The top of a machine base is made of long strips side by side. This one fills the gap between two neighbouring profiles; 900 are needed a year.

Measured from the strip's centre line and the deck's top face:
- The neighbours' edges lie 34 mm to each side. Below them a lip reaches 4 mm further in, with its top 4.5 mm down. Their widths vary by a few tenths.
- The end panels stand 560 mm apart. Each has two 5.5 mm holes, 22 mm either side of centre and 16 mm down.
- A cable chain is anchored by one M3 screw, 4 mm right of centre and 27 mm from the rear end. One strip in three has no chain.
- Leads pass 25 mm below the top, some of them at 230 V. The strip is earthed through its end screws.
- Solder crumbs must not fall straight through the seams.
- A hand may lean on the middle with 100 N. The strip must not touch the lips.

Only the end panels can carry this strip, so it is a beam 560 mm long. A flat strip 8 mm thick would sag about 2 mm under 100 N and land on the lips. Two ribs 10 mm wide, reaching 22 mm down, raise the section to about 27,500 mm⁴ and cut the sag to 0.2 mm. The same ribs take the M5 end threads, 15 mm deep.

A constant section with ribs suits extrusion in 6063. It is then sawn, drilled in a jig and anodised. The M5 threads are cut after anodising, because oxide in them would insulate the screws that earth the strip.

The top is 66.4 mm wide, which leaves a 0.8 mm seam each side for the neighbours' variation. Its edges are 4 mm thick and overhang the lips with 0.5 mm of air, so the seam has a step and no straight way down. The top edges have 0.6 mm chamfers. The M3 thread goes through the full 8 mm. On a strip without a chain this alone would leave a 3 mm hole that lets crumbs fall on the electrics, so an M3 x 6 set screw closes it there, flush with the top. Nothing clamps this screw, so threadlocker keeps it from working through. One strip in three needs it, which makes 300 screws a year.

The model, in CadQuery:

```python
"""Deck plank."""

import math
import cadquery as cq

PITCH = {2: 0.4, 3: 0.5, 4: 0.7, 5: 0.8, 6: 1, 8: 1.25}
TAP_DRILL = {2: 1.6, 3: 2.5, 4: 3.3, 5: 4.2, 6: 5, 8: 6.8}
DECK_FRONT = -252
DECK_REAR = 308
DECK_T = 8
RIB_W = 10
RIB_H = 22
PORT_Z = -16
PLANK_W = 68
PLANK_RIB_X = 22
BED_W = 186
SEAM = 0.8
LAP = 4
TABLE_X = (PLANK_W + BED_W) / 2
Y_CHAIN = (18, 12, 16)
Y_CHAIN_AT = (131, -52)
Y_CHAIN_TAIL = 19
Y_ANCHOR_Y = Y_CHAIN_AT[1] + Y_CHAIN[0] * (Y_CHAIN_TAIL - 0.5)

LENGTH = DECK_REAR - DECK_FRONT
MIDDLE_Y = (DECK_REAR + DECK_FRONT) / 2
RIBS = [(-PLANK_RIB_X, 0), (PLANK_RIB_X, 0)]


def bar(width, bottom, top, points=((0, 0),)):
    """Bars over the full length of the plank, between two heights."""
    return (
        cq.Workplane("XY", origin=(0, MIDDLE_Y, bottom))
        .pushPoints(points)
        .box(width, LENGTH, top - bottom, centered=(True, True, False))
    )


def tap(m, depth, way):
    """A blind tapped hole from the origin along Y; way is 1 or -1."""
    drill = TAP_DRILL[m] / 2
    bottom = depth + 2 * PITCH[m]
    tip = bottom + drill / math.tan(math.radians(118 / 2))
    return (
        cq.Workplane("XY")
        .polyline([
            (0, 0),
            (m / 2, 0),
            (m / 2, way * depth),
            (drill, way * depth),
            (drill, way * bottom),
            (0, way * tip),
        ])
        .close()
        .revolve(360, (0, 0), (0, 1))
    )


plank = (
    bar(PLANK_W - 2 * SEAM, -DECK_T / 2, 0)
    .edges("|Y and >Z").chamfer(0.6)
    .union(bar(PLANK_W - 2 * (SEAM + LAP), -DECK_T, 0))
    .union(bar(RIB_W, -RIB_H, -2, RIBS).edges("|Y and <Z").fillet(3))
    .cut(bar(10, -0.4, 0, RIBS))
)

for y, way in ((DECK_FRONT, 1), (DECK_REAR, -1)):
    for x in (-PLANK_RIB_X, PLANK_RIB_X):
        plank = plank.cut(tap(5, 15, way).translate((x, y, PORT_Z)))

# without a chain, a set screw M3 x 6 closes it
plank = plank.cut(
    cq.Workplane("XY")
    .center(Y_CHAIN_AT[0] - TABLE_X, Y_ANCHOR_Y)
    .circle(3 / 2)
    .extrude(-DECK_T)
)

result = plank
```
